A robot's forearm tube ends here and has to carry a wrist housing that can be unscrewed for service. Positions in mm from the housing's port face, plus into the tube.
- Tube: 75 outside, end at 3, bore 69.5 for the first 23. A 3 mm radial pin comes through its wall at 13, at 0°. The joint to the tube is permanent.
- Housing port: bore 65, 9 deep, with eight countersunk radial M3 holes at −3.8, the first at 22.5°. A 3.1 notch at 0° takes a 3 mm pin at −3.
- Wires with their plug must pass through the middle.
- Load: 100 Nm of bending or twist in a hard stop.
- 5,000 a year.

One side is bonded and the other screwed, with a collar between them. The collar, 75 mm across and 3 mm thick, is the stop for both tube and housing and continues the tube's outside.

On the tube's side, 69.44 mm leaves 0.03 mm of glue all round over 22 mm. Under 100 Nm of twist the glue sees 100,000/(2π × 34.75² × 22) = 0.6 MPa. On the housing's side a 64.92 mm spigot has eight M3 threads through its 5.5 mm wall, each loaded with 100/0.0325/8 = 385 N by the same twist. Bending can double both, to 1.2 MPa in the glue and 770 N on the outermost screws. Structural epoxy holds over 10 MPa, and an M3 screw of class 8.8 about 2,400 N in shear.

A 54 mm hole lets the wires through. Inside the tube it widens as a cone until 2.5 mm of wall is left, which saves mass where the glue has already passed on most of the load. Two pressed pins, both at 0°, clock tube and housing to each other. Turned and drilled from 6061.

The part in CadQuery (millimetres):

```python
"""Forearm plug."""

import cadquery as cq

SPIGOT_PLAY = 0.04  # off a spigot in a housing's bore
BOND = 0.03  # glue line
PRESS = 0.01
LEAD_IN = 0.5
PIN_D, PIN_LENGTH, PIN_PROUD, PIN_BACK = 3, 8, 3.5, 3  # clocks a coupling
PORT_BORE, PORT_BAND, PORT_SCREWS, PORT_M, PORT_COUNT = 32.5, 8, 3.8, 3, 8
TUBE_R, TUBE_WALL, TUBE_COLLAR, TUBE_PLUG, TUBE_PIN = 37.5, 3, 3, 22, 10
TUBE_SKIM = 0.25  # turned out of the forearm's tube for its plug
PLUG_BORE = 27
RIM = 0.3

spigot = PORT_BORE - SPIGOT_PLAY
fit = TUBE_R - TUBE_WALL + TUBE_SKIM - BOND
end = TUBE_COLLAR + TUBE_PLUG


def drill(r, z, d, depth):
    """A hole into a round wall, on the +x side."""
    wall = cq.Plane(origin=(r + 0.1, 0, z), xDir=(0, 0, -1), normal=(1, 0, 0))
    return cq.Workplane(wall).circle(d / 2).extrude(-(depth + 0.1))


# A half section, revolved about z
result = (
    cq.Workplane(cq.Plane(origin=(0, 0, 0), xDir=(-1, 0, 0), normal=(0, 1, 0)))
    .polyline([
        (PLUG_BORE, -PORT_BAND + LEAD_IN),
        (PLUG_BORE + LEAD_IN, -PORT_BAND),
        (spigot - LEAD_IN, -PORT_BAND),
        (spigot, -PORT_BAND + LEAD_IN),
        (spigot, 0),
        (TUBE_R - RIM, 0),
        (TUBE_R, RIM),
        (TUBE_R, TUBE_COLLAR),
        (fit, TUBE_COLLAR),
        (fit, end - LEAD_IN),
        (fit - LEAD_IN, end),
        (fit - 2.5, end),
        (PLUG_BORE, TUBE_COLLAR),
    ])
    .close()
    .revolve(360, (0, 0), (0, 1))
)

# Threads round the spigot, through its wall, and the seat of the clocking pin
screw = drill(PORT_BORE, -PORT_SCREWS, PORT_M, PORT_BORE - PLUG_BORE + 0.5)
for k in range(PORT_COUNT):
    result = result.cut(screw.rotate((0, 0, 0), (0, 0, 1), 360 * (k + 0.5) / PORT_COUNT))
result = result.cut(drill(PORT_BORE, -PIN_BACK, PIN_D - 2 * PRESS, PIN_LENGTH - PIN_PROUD + 1))

# The pin through the forearm's tube
result = result.cut(drill(TUBE_R, TUBE_COLLAR + TUBE_PIN, PIN_D - 2 * PRESS, TUBE_R - PLUG_BORE))
```
